Behind the light-up face of a toy robot, 50,000 a year, one piece has to close the face, keep its circuit board in place and hold the whole face in a window of the body shell. Measured from the front of the face between the eyes, x across and y up, the window spans x = ±34.3 and y = -32.5 to 27.5 at the middle, narrowing to y = -32.1 to 27.1 at its sides, and the shell's inner surface lies 8.2 mm back at the middle and 8.8 at the window's sides. The face plate has four bosses for 2.6 mm screws at (±28, 21) and (±28, -24.5), which end 8.95 back; the board spans x = ±33.3 and y = -31 to 26, its rear is 6.5 back, and a socket 17.9 x 4.5 at (0, 21) points backward for a plug.

The shell wall has to be caught between the face plate and this piece, so it is a flat flange with a rim that stands forward into the window. Both come from a plain two-part mould in ABS.

The flange is 1.8 mm thick and 75.6 x 65, about 3 mm larger than the window all round. Its front seats on the four bosses at 8.95 back. There it just clears the shell at the sides, where the wall lies furthest back.

The rim is 68.2 x 59 outside, so it fills the window with little play. It is 1.8 wide and 2.3 high, and overlaps the board's edge by 0.8 to 1 mm. It stops 0.15 short of the board, so the bosses take the screws' clamping force and the board is not bent.

Four 2.9 mm holes pass the screws. A window of 22 x 8.5 lets the plug in with 2 mm to spare at either end.

The part in CadQuery (millimetres):

```python
"""Face back. Its rim holds the board and fills the shell's window; its flange lies behind the shell."""

import cadquery as cq

THIN_WALL = 1.8
PLAY = 0.2
FLOAT = 0.15  # of boards and lenses between two pieces that seat on each other
CLEARANCE = 2.9
BOARD = 1.6
FACE_WINDOW = (34.3, -32, 27)  # half width, from, to
FACE_SCREWS = [(-28, 21), (28, 21), (-28, -24.5), (28, -24.5)]
FACE_BOARD_Z, FACE_BACK_Z = -4.9, -8.95  # front faces
FACE_SOCKET = (0, 21, 0, 8, "PH")  # x, y, turn, ways, series


def level(z):
    return cq.Workplane("XY", origin=(0, 0, z))


half, low, high = FACE_WINDOW
middle = (low + high) / 2
rim = FACE_BOARD_Z - BOARD - FLOAT

back = (
    level(FACE_BACK_Z)
    .center(0, middle)
    .rect(2 * (half + 3.5), high - low + 6)
    .extrude(-THIN_WALL)
    .edges("|Z")
    .fillet(3)
)
edge = (
    level(FACE_BACK_Z)
    .center(0, middle)
    .rect(2 * (half - PLAY), high - low)
    .extrude(rim - FACE_BACK_Z)
    .edges("|Z")
    .fillet(1)
)
opening = (
    level(FACE_BACK_Z)
    .center(0, middle)
    .rect(2 * (half - 2), high - low - 2 * 1.8)
    .extrude(rim - FACE_BACK_Z)
)
screws = level(FACE_BACK_Z).pushPoints(FACE_SCREWS).circle(CLEARANCE / 2).extrude(-THIN_WALL)
socket = (
    level(FACE_BACK_Z)
    .center(FACE_SOCKET[0], FACE_SOCKET[1] - 0.5)
    .rect(22, 8.5)
    .extrude(-THIN_WALL)
    .edges("|Z")
    .fillet(1)
)

result = back.union(edge.cut(opening)).cut(screws).cut(socket)
```
